- It carries the moving blade of a stem cutter and slides along a fixed 5 mm steel pin.
- The pin's lugs have faces 93 mm apart. Stroke: 35 mm, starting at lug A. A flat roof lies 6 mm below the pin's axis.
- The blade, 30 x 16 x 0.8 mm, lies flat 1.2 mm above the axis, its edge 35° off square to the pin. Its tip is 41 mm ahead of the pin. Two 2.2 mm screws hold it, 35.0 and 27.7 mm ahead of the pin and 31.1 and 25.9 mm from lug A.
- Pass behind the fixed lower blade's end, 7 to 16 mm ahead and 64 to 77 mm from lug A.
- An actuator's flat rod, its underside 12.5 mm above the axis, is screwed on 15 mm from lug A. It pulls with up to 45 N, and with 30 N at 180 mm/s. Its body lies over the pin from 57 mm from lug A onward, its underside 6 mm above the axis.
- Juice, leaves, washing. 84 a year.

The danger is jamming, because the blade cuts up to 41 mm to one side of the pin. At 45 N that is 1.8 N m. I use nearly all the room: lugs 93 mm apart less 35 mm of stroke leave 58 mm, and the guide is 56 mm long. Each end then presses on the pin with about 33 N. The pull acts over the pin, so this load can't lock the guide, but friction takes its share: at 0.3 it adds 2 x 0.3 x 41 / 56 = 0.44 of the force at the blade's tip, and the rod's height above the pin adds a little more. Of the 45 N about 30 N is left to cut there, and of the 30 N at full speed about 20 N.

From the guide, an arm reaches forward and bends round the fixed blade's end. It fills the height between roof and blade, 6.9 mm, with 0.3 mm clear of the roof. That depth also gives the 2.2 mm screws their thread. A small post lifts the rod's screw to its height, right over the pin, so the pull doesn't twist the carrier sideways.

This shape would need several milling set-ups, and 84 a year don't pay for a mould. So it is printed in PA12, and only the guide bore is drilled to size, at 5.1 mm.

CAD program (FreeCAD, mm):

```python
"""Blade carrier. Slides on the guide pin, just clear of the roof; its arm passes behind the fixed blade's end.

The pin's axis runs along y at x = -54, z = -32; ahead is -x, up is +z, and lug A's face stands at y = 65.
Drawn at the start of the stroke, which runs toward -y.
"""

import FreeCAD as App
import Part
from FreeCAD import Vector

Y = Vector(0, 1, 0)
Z = Vector(0, 0, 1)
PILOT = {2.2: 1.7, 2.9: 2.2, 3.5: 2.7}  # for thread-forming screws in PA12
NOSE = -96
ROOF_Z = -38
FUNNEL_HALF, FUNNEL_ANGLE = 16.5, 35  # half the width of the opening that the stem enters by; each blade's edge lies at this angle, so the moving one hooks the stem inward
BLADE = (30, 16, 0.8)
BLADE_HOLES = ((15, 11), (24, 11))
BLADE_Z = -32
BLADE_GAP = 0.4
MOVING_BLADE = App.Placement(Vector(NOSE + 1, FUNNEL_HALF - 0.2, BLADE_Z + BLADE[2] + BLADE_GAP), App.Rotation(Z, FUNNEL_ANGLE))
GUIDE_PIN = (5, 110)
PIN_AT = (-54, 74, ROOF_Z + 6)
PIN_HALF = 5.5
CARRIER_Y, CARRIER_PLAY = (8, 64), 0.3  # guided over 56, 1.4 times as far as the blade's tip stands off the pin
CUTTER_Z = -18
CUTTER_PIN = 50


def block(x0, x1, y0, y1, z0, z1):
    return Part.makeBox(x1 - x0, y1 - y0, z1 - z0, Vector(x0, y0, z0))


def rods(d, starts, way, length):
    return [Part.makeCylinder(d / 2, length, start, way) for start in starts]


def blade_points(blade, points):
    """Points on a blade's flat face."""
    return [blade.multVec(Vector(u, v, 0)) for u, v in points]


(x, _, z), (near, far), (edge, wide, _) = PIN_AT, CARRIER_Y, BLADE
low, seat = ROOF_Z + CARRIER_PLAY, MOVING_BLADE.Base.z
arm = blade_points(MOVING_BLADE, [(edge, wide), (12, wide), (5, 6), (edge + 3, 6), (edge + 3, -wide)])
corners = [*arm, Vector(x, arm[-1].y, seat), Vector(x, far, seat), Vector(x - PIN_HALF, far, seat)]
carrier = Part.Face(Part.makePolygon(corners + corners[:1])).extrude(Vector(0, 0, low - seat))
carrier = carrier.multiFuse([
    block(x - PIN_HALF, x + PIN_HALF, near, far, low, z + PIN_HALF),
    block(x - 4, x + 4, CUTTER_PIN - 4, CUTTER_PIN + 4, z, CUTTER_Z - 1.5),
]).removeSplitter()
carrier = carrier.cut([
    *rods(PILOT[2.2], blade_points(MOVING_BLADE, BLADE_HOLES), -Z, seat - low),
    *rods(PILOT[2.2], [Vector(x, CUTTER_PIN, CUTTER_Z - 1.5)], -Z, 8),
    *rods(GUIDE_PIN[0] + 0.1, [Vector(x, far, z)], -Y, far - near),
])

result = carrier.removeSplitter()
Part.show(result)
```
